Background: a robot arm of 1,700 mm reach stands above its control cabinet, and this upright carries it through the cabinet to the floor frame.

Requirements, with heights from the upright's lower end:
- It joins a foot plate 340 square below and a head plate 216 square above, 780 apart. Both are S235, 20 thick.
- The foot plate's M10 screws stand on a 280 square round the axis and need a key from above.
- Static moment 945 N m, 1,900 in an emergency stop. Under the static moment its bending may move the tool 0.3 mm at most.
- Cables and an air tube come in from the rear through an M32 × 1.5 entry with a 10 mm barrel, at height 520, and leave through a 60 mm hole in the head.
- The cabinet's control panel begins 112 mm behind the axis.
- 200 a year, powder coated.

Bending stiffness decides this piece; stress is only about 5 MPa at 1,900 N m. A square tube of 200 × 8 has some 36 million mm⁴. Under 945 N m its top tilts 945,000 × 780 / (210,000 × 36.2 million) = 0.0001 rad, which is 0.16 mm at the tool. A 150 × 5 tube would give about 0.6 and fail.

At 200 wide it clears the control panel by 12 mm and leaves the foot screws open to a key. The hollow inside is the cable duct.

I take S235 box section, sawn square at 780 and welded to its two plates. The cable entry screws straight into the rear wall: 8 mm holds five turns of the fine thread, so no nut has to be reached inside the tube. That tapped hole is the only machining.

The part in OpenSCAD (millimetres):

```openscad
/* Column. */

$fn = 96;

CAB_H = 819;
COLUMN_W = 200;
COLUMN_WALL = 8;
COLUMN_R = 16;
SOLE_T = 20;
HEAD_T = 20;
ROOF_GAP = 1;  // the head plate's top stands so far above the cabinet's roof, so that the arm never bears on its sheet
COLUMN_PORT_Z = 520;
ENTRY_THREAD = 32;
COLUMN_H = CAB_H + ROOF_GAP - SOLE_T - HEAD_T;
eps = 1;

module rounded_square(w, r) {
    offset(r = r) square(w - 2 * r, center = true);
}

module column_holes() {
    translate([COLUMN_W / 2 - COLUMN_WALL - eps, 0, COLUMN_PORT_Z])
        rotate([0, 90, 0])
            cylinder(d = ENTRY_THREAD, h = COLUMN_WALL + 2 * eps);
}

module column() {
    difference() {
        linear_extrude(height = COLUMN_H)
            difference() {
                rounded_square(COLUMN_W, COLUMN_R);
                rounded_square(COLUMN_W - 2 * COLUMN_WALL, COLUMN_R - COLUMN_WALL);
            }
        column_holes();
    }
}

column();
```
